The 150 W from a server processor arrives through four upright legs of nickel-plated copper heat pipe, 6 in diameter, and this part must hand it to air that enters the machine at up to 35 °C. From the centre of the sink the legs stand at (±27.3, ±17.2) and are straight for 91 mm, and the air blows along the first of these two directions. The copper base below is 79 wide across the airflow, which the part should not exceed. Two go into every server, 40,000 a year, and the joint to the pipes has to conduct heat well.

Heat reaches the fins only through the pipes, so I want many thin fins and a soldered joint at each leg. The fins are stamped from aluminium 1050-H14, which conducts well, and nickel plated so that they take solder.

There are 37 fins of 0.3 at a pitch of 2.5, which makes the stack 90.3 high and uses the straight length of the legs. Each is 79 x 79. Both faces together give 37 x 2 x 0.0061 = 0.45 m². With an assumed 30 W/m²K the fins run about 150 / (0.45 x 30) = 11 K above the air between them, to be tested in the airflow.

Flanges on the two edges beside the airflow set the pitch and keep air from leaking out sideways. They are plain and don't lock into each other, so the solder at the four legs holds the fins together, and a clamp must hold the stack until it has set. The other two edges stay open. Collars of 0.3 wall around each hole give the solder a long sleeve. Holes only as wide as the 6 mm legs would leave the solder no gap, so the holes are 6.2, for 0.1 of solder all round, and the collars 6.8 outside.

CAD program (CadQuery, mm):

```python
"""Fin stack."""

import cadquery as cq

SINK_BASE = (118, 79, 4.7)
PIPE = (27.3, 17.2)
PIPE_D = 6
SOLDER = 0.1  # gap all round each leg
HOLE_D = PIPE_D + 2 * SOLDER
FIN = 0.3
FIN_PITCH = 2.5
FINS = 37
CORNERS = [(1, 1), (-1, 1), (1, -1), (-1, -1)]
PIPE_ENDS = [(u * PIPE[0], v * PIPE[1]) for u, v in CORNERS]

width, tall = SINK_BASE[1], (FINS - 1) * FIN_PITCH + FIN

gaps = (
    cq.Workplane("YZ", origin=(0, 0, tall / 2))
    .rarray(1, FIN_PITCH, 1, FINS - 1)
    .rect(width - 2 * FIN, FIN_PITCH - FIN)
    .extrude(width / 2, both=True)
)
collars = cq.Workplane("XY").pushPoints(PIPE_ENDS).circle(HOLE_D / 2 + FIN).extrude(tall)
holes = cq.Workplane("XY").pushPoints(PIPE_ENDS).circle(HOLE_D / 2).extrude(tall)

stack = (
    cq.Workplane("XY")
    .box(width, width, tall, centered=(True, True, False))
    .cut(gaps)
    .union(collars)
    .cut(holes)
)

result = stack
```
